An unmanned aircraft measures its airspeed with a probe ahead of its nose. This part is the probe's front end, which catches the oncoming air. Thirty are needed a year.

Datum: the front end of the probe tube, on its axis.

- The tube is 10 mm outside and 8 mm inside, and carries the head.
- A hose of 4 mm outside diameter comes forward through the tube and must receive the ram pressure.
- The room round the hose is the static chamber. No ram air may leak into it.
- The static holes are in the tube's wall, 113 mm behind the datum. The head must not disturb the air there.
- The head's tip stands 42 mm ahead of the datum.
- It works outdoors in rain at about 100 km/h and is knocked in handling.

Everything here but the drain lies on one axis, so the head is turned from 6061 bar and anodised against the weather.

A 10.1 mm counterbore takes 20 mm of the tube, two diameters, which gives the bond a good length and holds the head straight. With 42 mm ahead of the tube, the head is 62 mm long.

Beyond the tube's end a 4.1 mm bore runs on for 14 mm. The hose is sealed in it, which parts ram pressure from the static chamber. From there a 3 mm hole leads to the tip; its smaller diameter leaves a shoulder for the hose to stop against.

The outside is 17 mm, which leaves 3.4 mm of wall round the counterbore against knocks. It tapers to 11 mm over the front 6 mm and to 13 mm over the last 3 mm. The rear edge lies 93 mm ahead of the static holes, more than five head diameters, so the air can settle.

Without a drain, rain that enters the tip could stand in the bore and falsify the airspeed, and the water trap at the pressure sensor lies higher than the probe, so it cannot empty it. A 1 mm hole therefore leads from the 3 mm hole out through the underside, 17 mm ahead of the datum and so 3 mm ahead of the hose. At 100 km/h the ram pressure is about 470 Pa, which blows the drain clear: surface tension holds water in a 1 mm hole against about 290 Pa, but in a 0.5 mm hole against 580 Pa. The air that leaks there lowers the airspeed reading by less than 1%. The head is bonded to the tube with the drain straight down, a quarter turn from the static holes.

CAD program (CadQuery, mm):

```python
"""Probe head. Z points forward from its rear edge, and X down; the brief's datum, the tube's front end, is at z = 20."""

import cadquery as cq

PROBE_D = 10
PROBE_HEAD = 62
PITOT_HOSE = (4, -1.9)


def post(d, z0, z1):
    return cq.Workplane("XY", origin=(0, 0, z0)).circle(d / 2).extrude(z1 - z0)


def turned(profile):
    """A profile of (radius, z), revolved about Z."""
    return cq.Workplane("XZ").polyline(profile).close().revolve(360, (0, 0, 0), (0, 1, 0))


PROBE_HEAD_OUTSIDE = [(5.5, PROBE_HEAD), (8.5, PROBE_HEAD - 6), (8.5, 3), (6.5, 0)]
PROBE_LAP, PITOT_D, PITOT_BORE, PITOT_Z = 20, 3, PITOT_HOSE[0] + 0.1, 34
PITOT_DRAIN_D, PITOT_DRAIN_Z = 1, PITOT_Z + 3  # ahead of the hose

drain = cq.Workplane("YZ", origin=(0, 0, PITOT_DRAIN_Z)).circle(PITOT_DRAIN_D / 2).extrude(PROBE_D)

result = (
    turned([(0, PROBE_HEAD), *PROBE_HEAD_OUTSIDE, (0, 0)])
    .cut(post(PROBE_D + 0.1, 0, PROBE_LAP))
    .cut(post(PITOT_BORE, 0, PITOT_Z))
    .cut(post(PITOT_D, 0, PROBE_HEAD))
    .cut(drain)  # lets rain out through the underside
)
```
